- This plate joins three things on a robot's shoulder axis: the aluminium hub of the upper arm, the servo motor inside it and the reducer outside it.
- Datum: the axis and the floor of the hub's pocket.
- Pocket: 159 mm across, 14 deep. Its floor has 16 M6 threads on a 142 mm circle, at ±9° and ±26° from each quarter, and two 8 mm dowels at 90° and 270°. The dowels stand 12 mm out and bear on lands 2 mm wide.
- Motor, from below: pilot 80 × 2.5 mm, four M6 screws on a 115 mm circle at 45°, reaching 10 mm in.
- Reducer, from above: output 126 mm across, its face 14 mm above the floor; eight M10 screws on a 102 mm circle from 22.5°; input shaft 30 mm.
- Support bearing, in the hub's far side: 150 × 176 × 13 mm, on the same axis, its near face 125 mm below the floor. It and the reducer carry the arm between them.
- Peak torque 1,029 N m, either way. If the screws slip, the dowels carry it alone.
- 30 a year.

The dowels decide the material. At the peak each takes 1,029 / 0.142 = 7.2 kN on a land 2 mm wide and about 11 long, or 330 N/mm². That would crush a common aluminium alloy, so the plate is C45 steel, blackened.

It is round and centred by its rim, so it is turned, then drilled, reamed and tapped. The rim has 0.02 mm of play in the pocket, because it lines the hub's support bearing up with the reducer. The motor and the reducer are lined up by their two seats in the plate.

At 16 mm thick it stands 2 mm above the pocket. That rim forms a 2 mm recess that centres the reducer's output. Below the recess 14 mm remain for the M10 and M6 threads, which go right through. Underneath, an 80 mm seat 3 deep takes the motor's pilot, and a 34 mm bore clears the shaft. The M6 heads sink 6.5 mm, so nothing rises toward the reducer.

CAD program (build123d, mm):

```python
"""J2 motor plate."""

import math
from typing import NamedTuple
from build123d import *

WAYS = {"+X": (1, 0, 0), "-X": (-1, 0, 0), "+Y": (0, 1, 0), "-Y": (0, -1, 0), "+Z": (0, 0, 1), "-Z": (0, 0, -1)}
PITCH = {3: 0.5, 4: 0.7, 5: 0.8, 6: 1, 8: 1.25, 10: 1.5, 12: 1.75, 16: 2}  # ISO 261, coarse
TAP_DRILL = {3: 2.5, 4: 3.3, 5: 4.2, 6: 5, 8: 6.8, 10: 8.5, 12: 10.2}
CLEARANCE = {3: 3.4, 4: 4.5, 5: 5.5, 6: 6.6, 8: 9, 10: 11, 12: 14, 16: 18}
HEAD = {3: 5.5, 4: 7, 5: 8.5, 6: 10, 8: 13, 10: 16, 12: 18}  # ISO 4762
CLOSE = 0.02  # comes off a spigot's diameter where it lines a support bearing up with its reducer
LEAD_IN = 0.5
PORT, PORT_PITCH, PORT_THREAD = 10, 1, 11  # M10 x 1, for a DIN 71412 grease nipple or a DIN 906 plug


class Holes(NamedTuple):
    """Like holes in the face that looks toward `side` at `level`; `at` holds their other two coordinates."""
    side: str
    level: float
    at: list
    d: float
    depth: float
    kind: str = "drill"  # drill, flat (bottom), ream, tap, seat (a round pocket that fits), back (faced from behind), port (for grease)
    through: bool = False
    sink: tuple = ()  # counterbore: diameter, depth
    lie: Location = Location()  # of a slanted face

    def spots(self, lift=0.0):
        """A place for each hole, `lift` above the face, with Z out of the metal."""
        axis, out = "XYZ".index(self.side[1]), Vector(WAYS[self.side])
        across = (0, 1, 0) if axis == 0 else (1, 0, 0)
        return [self.lie * Location(Plane(Vector(*p[:axis], self.level, *p[axis:]) + out * lift, across, out)) for p in self.at]


class Pocket(NamedTuple):
    """A milled recess in the face that looks toward +Z or -Z of `plane`, at `level`."""
    side: str
    level: float
    outline: Sketch
    depth: float
    plane: Plane = Plane.XY


def tapped(side, level, at, thread, depth, through=False):
    return Holes(side, level, at, thread, depth, "tap", through)


def cleared(side, level, at, thread, depth, sunk=0):
    return Holes(side, level, at, CLEARANCE[thread], depth, "drill", True, (HEAD[thread] + 1, sunk) if sunk else ())


def reamed(side, level, at, d, depth, through=False):
    return Holes(side, level, at, d, depth, "ream", through)


def polar(radius, angle, centre=(0, 0)):
    return centre[0] + radius * math.cos(math.radians(angle)), centre[1] + radius * math.sin(math.radians(angle))


def ring(circle, count, start=0, centre=(0, 0)):
    return [polar(circle / 2, start + 360 * k / count, centre) for k in range(count)]


def shape(points, radius=0):
    turning = sum(a[0] * b[1] - a[1] * b[0] for a, b in zip(points, [*points[1:], points[0]]))
    with BuildSketch() as outline:
        Polygon(*(points if turning > 0 else points[::-1]), align=None)
        if radius:
            fillet(outline.vertices(), radius)
    return outline.sketch


def stepped(steps, bore=(), edge=LEAD_IN):
    """The half section of a turned piece from (diameter, low, high) steps, outside and inside, with its outer corners broken."""
    outside = [(d / 2, z) for d, *span in steps for z in span]
    inside = [(d / 2, z) for d, *span in bore for z in span] or [(0, outside[0][1]), (0, outside[-1][1])]
    points, broken = [Vector(p) for p in outside + inside[::-1]], []
    for before, corner, after in zip([points[-1], *points], points, [*points[1:], points[0]]):
        come, go = corner - before, after - corner
        if edge and corner.X > 0 and come.cross(go).Z > 0 and min(come.length, go.length) > 2 * edge:
            broken += [corner - come.normalized() * edge, corner + go.normalized() * edge]
        else:
            broken.append(corner)
    return [(p.X, p.Y) for p in broken]


class Servo(NamedTuple):
    """A 200 V AC servo: flange on z = 0, shaft toward +Z; stator, brake and encoder lie behind it."""
    watts: int
    torque: float  # N m without end; three times as much at the peak
    kg: float
    side: float
    stator: float
    brake: float
    encoder: float
    cap: float  # across the encoder
    pilot: float
    circle: float
    screw: int
    ear: float
    shaft: float
    reach: float
    plugs: tuple = ()  # power and brake, encoder
    plugs_aside: float = 0  # how far behind the flange, if they are not in its end
    flutes: int = 0  # between the cooling ribs of each side

    @property
    def length(self):
        return self.stator + self.brake + self.encoder

    def bolts(self, centre=(0, 0)):
        return ring(self.circle, 4, 45, centre)


LARGE_PLUGS = ("Mini-Fit 2x3", "JST PH 6")
MAIN_MOTOR = Servo(1500, 3.2, 5.6, 100, 100, 30, 25, 66, 80, 115, 6, 10, 16, 24, LARGE_PLUGS, 142.5)  # J1 and J2


class Reducer(NamedTuple):
    """A closed reducer with its own output bearing: output face on z = 0, input toward +Z."""
    name: str
    ratio: float
    kg: float
    body: float
    tail: float  # the case's diameter behind its flange
    span: tuple  # the case, along Z
    flange: float
    flange_span: tuple
    case_bolts: list
    case_screw: int
    carrier: float
    carrier_bolts: list
    carrier_screw: int
    shaft: float
    shaft_span: tuple
    dowel: tuple = ()  # in the output face: diameter, places

    @property
    def flange_thickness(self):
        return self.flange_span[1] - self.flange_span[0]

    @property
    def carrier_grip(self):
        return self.span[1] - self.carrier_screw - 1


J2_REDUCER = Reducer("cycloidal reducer 40, 153 to 1, 412 N m", 153, 9.3, 160, 146, (4, 64), 190, (28, 44),
                     ring(175, 12, 90), 8, 126, ring(102, 8, 22.5), 10, 30, (-8, 56))
SIDES = {"+Z": 1, "-Z": -1}
J2_PLATE_D, J2_PLATE_T, J2_PLATE_SUNK, J2_PLATE_CIRCLE = 159, 16, 14, 142
J2_PLATE_BOLTS = [p for a in (-26, -9, 9, 26) for p in ring(J2_PLATE_CIRCLE, 4, a)]
J2_PLATE_DOWELS = ring(J2_PLATE_CIRCLE, 2, 90)  # they carry the peak torque without the screws' friction
J2_PLATE_HOLES = {
    "dowels": reamed("+Z", J2_PLATE_T, J2_PLATE_DOWELS, 8, J2_PLATE_T, True),
    "bolts": cleared("+Z", J2_PLATE_T, J2_PLATE_BOLTS, 6, J2_PLATE_T, 6.5),
    "carrier": tapped("+Z", J2_PLATE_SUNK, J2_REDUCER.carrier_bolts, 10, J2_PLATE_SUNK, True),
    "motor": tapped("+Z", J2_PLATE_SUNK, MAIN_MOTOR.bolts(), 6, J2_PLATE_SUNK, True)}
J2_PLATE_SECTION = stepped([(J2_PLATE_D - CLOSE, 0, J2_PLATE_T)],
                           [(MAIN_MOTOR.pilot, 0, 3), (J2_REDUCER.shaft + 4, 3, J2_PLATE_SUNK), (J2_REDUCER.carrier, J2_PLATE_SUNK, J2_PLATE_T)])
CUT = Mode.SUBTRACT


def slab(outline, low, high, mode=Mode.ADD, plane=Plane.XY, taper=0):
    """Extrudes an outline between two levels of a plane."""
    extrude(plane.offset(low) * outline, amount=high - low, dir=plane.z_dir, taper=taper, mode=mode)


def turned(profile, mode=Mode.ADD, plane=Plane.XY):
    """Revolves (radius, level) points about a plane's normal."""
    revolve(plane.location * (Plane.XZ * shape(profile)), Axis(plane.origin, plane.z_dir), mode=mode)


def hole_profile(holes):
    radius, depth = holes.d / 2, holes.depth
    mouth, floor = [(radius, 0)], [(radius, -depth), (0, -depth)]
    if holes.sink:
        mouth = [(holes.sink[0] / 2, 0), (holes.sink[0] / 2, -holes.sink[1]), (radius, -holes.sink[1])]
    if holes.kind == "seat":
        mouth = [(radius + LEAD_IN, 0), (radius, -LEAD_IN)]
    if holes.kind in ("tap", "ream", "port") and not holes.through:
        pilot, end = pilot_hole(holes)
        depth = PORT_THREAD if holes.kind == "port" else depth
        floor = [(radius, -depth), (pilot / 2, -depth), (pilot / 2, -end), (0, -end - 0.3 * pilot)]
    return [(0, 0), *mouth, *floor]


def pilot_hole(holes):
    """Diameter and depth that are drilled ahead of a tap or reamer."""
    if holes.kind == "tap":
        return TAP_DRILL[holes.d], holes.depth + 2 * PITCH[holes.d]
    if holes.kind == "port":
        return PORT - PORT_PITCH, holes.depth
    return (holes.d - 0.2 if holes.d <= 13 else round(holes.d, 1) - 0.5), holes.depth + 1


def machine(*features):
    """Cuts holes, seats and pockets."""
    for feature in features:
        if isinstance(feature, Pocket):
            slab(feature.outline, *sorted((feature.level, feature.level - SIDES[feature.side] * feature.depth)), CUT, feature.plane)
            continue
        with BuildPart(mode=Mode.PRIVATE) as cutter:
            turned(hole_profile(feature))
        with Locations(*feature.spots()):
            add(cutter.part, mode=CUT)


with BuildPart() as plate:
    turned(J2_PLATE_SECTION)
    machine(*J2_PLATE_HOLES.values())

result = plate.part
```
